A side channel blower blows its exhaust out of a flat port, and a hose has to be connected to it. Design the connection.

The port's face is 90 mm across with a 50 mm opening and four M6 threads on a 37 mm radius, 90 degrees apart. A finger screen 2 mm thick lies in the opening, flush with the face; its 9 mm holes are one in the middle, 6 on a 10 mm radius and 12 on a 20 mm radius. The next port's axis is 130 mm away. The silicone hose has a 45 mm bore; its plain end is pushed on by 26 mm and held by a worm-drive clip 12 mm wide, which needs room for a screwdriver. Flow is up to 87 m³/h. Design for air at 150 °C and for the blower's constant vibration. The joint to the port may be sealed with flange sealant. We build 60 machines a year, with one of these in each.

At 150 °C the usual plastic hose fittings soften, so this is aluminium 6061, turned from a sawn blank.

The flange is 88 mm across and 8 mm thick, just inside the port's face, with four 6.6 mm holes on the 37 mm radius. From it rises a 60 mm body up to 20 mm. The 10 mm screw heads clear this body by 2 mm, and its height keeps the hose clip above them, where a screwdriver can reach it.

The spigot is 45 mm in diameter and 36 mm long. The hose takes 26 mm, which leaves 10 free behind its end. The last 3 mm taper to 43 mm, to start the hose.

A 39 mm bore leaves a 3 mm wall under the clip. The air then moves at 0.024 m³/s / 0.0012 m² = 20 m/s, which is modest for so short a passage. It is faster through the port's finger screen, because the flange covers over half of each of the 12 outer holes. That leaves 760 mm² open, and 0.024 m³/s / 0.00076 m² = 32 m/s. The loss is about 1 kPa, which a side channel blower can spare.

The model, in CadQuery:

```python
"""Outlet adapter."""

import cadquery as cq

HOSE_BORE = 45
BULKHEAD_BARB = 36
BULKHEAD_BORE = 39
ADAPTER_D = 88
ADAPTER_FLANGE_T = 8
ADAPTER_BODY_D = 60
ADAPTER_M = 6
ADAPTER_BOLT_R = 37
OUTLET_BODY_L = 20
CLEAR = {4: 4.5, 5: 5.5, 6: 6.6, 8: 9, 10: 11, 12: 13.5, 16: 17.5}


def adapter_outside(body):
    """Hose spigot, a body of that length, and the flange."""
    tip = body + BULKHEAD_BARB
    return [(HOSE_BORE - 2, tip), (HOSE_BORE, tip - 3), (HOSE_BORE, body), (ADAPTER_BODY_D, body), (ADAPTER_BODY_D, ADAPTER_FLANGE_T), (ADAPTER_D, ADAPTER_FLANGE_T), (ADAPTER_D, 0)]


body = OUTLET_BODY_L
inside = [(BULKHEAD_BORE, 0), (BULKHEAD_BORE, body + BULKHEAD_BARB)]

holes = (
    cq.Workplane("XY")
    .polarArray(ADAPTER_BOLT_R, 45, 360, 4)
    .circle(CLEAR[ADAPTER_M] / 2)
    .extrude(ADAPTER_FLANGE_T)
)

result = (
    cq.Workplane("XZ")
    .polyline([(d / 2, z) for d, z in adapter_outside(body) + inside])
    .close()
    .revolve(360, (0, 0, 0), (0, 1, 0))
    .cut(holes)
)
```
